A two-sided servo tilts a camera head by 30 degrees up and down. The yoke joins the servo's two discs to the head above. Datum: the tilt axis, at the middle of the servo.

- Discs: outer faces at 24 mm to each side, 20 mm across, each with two M3 threads 7 mm before and behind the axis.
- Head: its flat underside is 22 mm above the axis. Two 2.9 mm tapping screws go up into it, 13 mm to each side.
- The servo's case doesn't tilt with the yoke. Above the axis it reaches 15 mm from it. Below, the bracket that holds it starts 14 mm under the axis.

The head weighs 0.6 kg, and the servo gives 1.9 N m at its peak. Outdoors, under a hat. 20 a year.

Two discs and a flat seat ask for a U, and in sheet that is one laser cut and two bends. I take 2 mm 5052.

At peak torque, one disc alone would load its two screws with 1900/14 = 136 N each, only 23 MPa where a 3 mm screw bears on its hole. So the sheet needn't be thicker, and it needs no insert.

The legs' inner faces are 48 mm apart and lie on the discs. The web's top is at 22 mm, flat under the head, and its underside at 20, so the servo's corners at 15 mm pass with room. The legs end 11 mm below the axis with 10 mm corner radii. This keeps every point of their lower ends within about 12 mm of the axis, and they clear the bracket at 14 mm at both ends of the tilt. The yoke is 24 mm wide. All six holes are 3.4 mm.

The part in CadQuery (millimetres):

```python
"""Tilt yoke."""

import cadquery as cq

CLEAR = {3: 3.4, 4: 4.5, 5: 5.5, 6: 6.6, 8: 9}  # clearance holes
THIN, THIN_BEND = 2, 2
THIN_KNEE = THIN + THIN_BEND
HORN_SCREW = 7
YOKE_HALF = 24
YOKE_TOP = 22
YOKE_SCREW = 13
YOKE_WIDTH = 24
YOKE_FOOT = -11
FOOT_RADIUS = 10

inside = (
    cq.Workplane("XY", origin=(0, 0, YOKE_FOOT))
    .box(YOKE_WIDTH, 2 * YOKE_HALF, YOKE_TOP - THIN - YOKE_FOOT, centered=(True, True, False))
    .edges("|X and >Z")
    .fillet(THIN_BEND)
)

horn_holes = (
    cq.Workplane("XZ", origin=(0, YOKE_HALF + THIN, 0))
    .pushPoints([(-HORN_SCREW, 0), (HORN_SCREW, 0)])
    .circle(CLEAR[3] / 2)
    .extrude(2 * (YOKE_HALF + THIN))
)

result = (
    cq.Workplane("XY", origin=(0, 0, YOKE_FOOT))
    .box(YOKE_WIDTH, 2 * (YOKE_HALF + THIN), YOKE_TOP - YOKE_FOOT, centered=(True, True, False))
    .edges("|X and >Z")
    .fillet(THIN_KNEE)
    .cut(inside)
    .edges("|Y and <Z")
    .fillet(FOOT_RADIUS)
    .faces(">Z")
    .workplane(origin=(0, 0, YOKE_TOP))
    .pushPoints([(0, -YOKE_SCREW), (0, YOKE_SCREW)])
    .hole(CLEAR[3], THIN)
    .cut(horn_holes)
)
```
